We need the ring that joins the ceramic body of a vacuum capacitor to its copper end plate; 2,000 a year.

Datum is the floor of a recess ground in the ceramic's end: 60.5 mm across, 1 mm deep, round a 55 mm bore. The end plate has a 60 mm shoulder 17.5 mm from the datum. From it a 57.95 mm spigot reaches back to 14.5 mm from the datum at one end of the capacitor and to 13 mm at the other.

The stack is joined vacuum tight at about 800 °C, where copper grows more than twice as much as the ceramic. The ceramic must not crack on cooling. Afterwards there is 1 bar outside, less than 0.000001 mbar inside, and 130 A rms at 13.56 MHz along the ring. An electrode 49.5 mm across at the opposite voltage passes through it: keep 2 mm away.

The difficulty is cooling from 800 °C, so the ring has to be the part that gives. Oxygen-free copper is soft after the furnace, conducts well and holds no zinc to foul the vacuum. It is turned from tube.

The wall is 1 mm: 60 outside, 58 inside. Air on the end presses with about 0.1 × π/4 × 60² = 283 N, only 1.5 MPa in that wall, so it can be thin enough to yield.

A 0.8 mm foot turns inward to a 54 mm bore. It lies flat on the ceramic from 55 to 60 mm and leaves 2.25 mm to the passing electrode.

Cold, the 60 mm outside has 0.5 mm of play in the recess. At furnace heat the copper grows about 0.9 and the recess about 0.4, so the collar fills the recess and centres itself.

The other end is open. Its 58 mm bore slips over the spigot with 0.05 of play, a 0.3 chamfer leads it on, and the 17.5 length ends at the shoulder.

CAD program (build123d, mm):

```python
"""Collar. The foot lies on the ceramic; the thin wall yields as the braze cools."""

from build123d import *

EDGE = 0.3  # broken edges
COLLAR_D, COLLAR_H = 60, 17.5
COLLAR_BORE = 58
FOOT_BORE = 54
FOOT_T = 0.8
UP = (Align.CENTER, Align.CENTER, Align.MIN)


def rounds(*steps, mode=Mode.ADD):
    """Cylinders on the axis of the piece in hand, each (diameter, from z, to z)."""
    for d, low, high in steps:
        with Locations((0, 0, low)):
            Cylinder(d / 2, high - low, align=UP, mode=mode)


def bores(*steps):
    rounds(*steps, mode=Mode.SUBTRACT)


def rims(piece, *circles):
    """The circular edges of a piece, each (diameter, z)."""
    return [e for e in piece.edges().filter_by(GeomType.CIRCLE) for d, z in circles
            if abs(e.radius - d / 2) + abs(e.arc_center.Z - z) < 0.001]


with BuildPart() as collar:
    rounds((COLLAR_D, 0, COLLAR_H))
    bores((FOOT_BORE, 0, FOOT_T), (COLLAR_BORE, FOOT_T, COLLAR_H))
    chamfer(rims(collar, (COLLAR_BORE, COLLAR_H)), EDGE)

result = collar.part
```
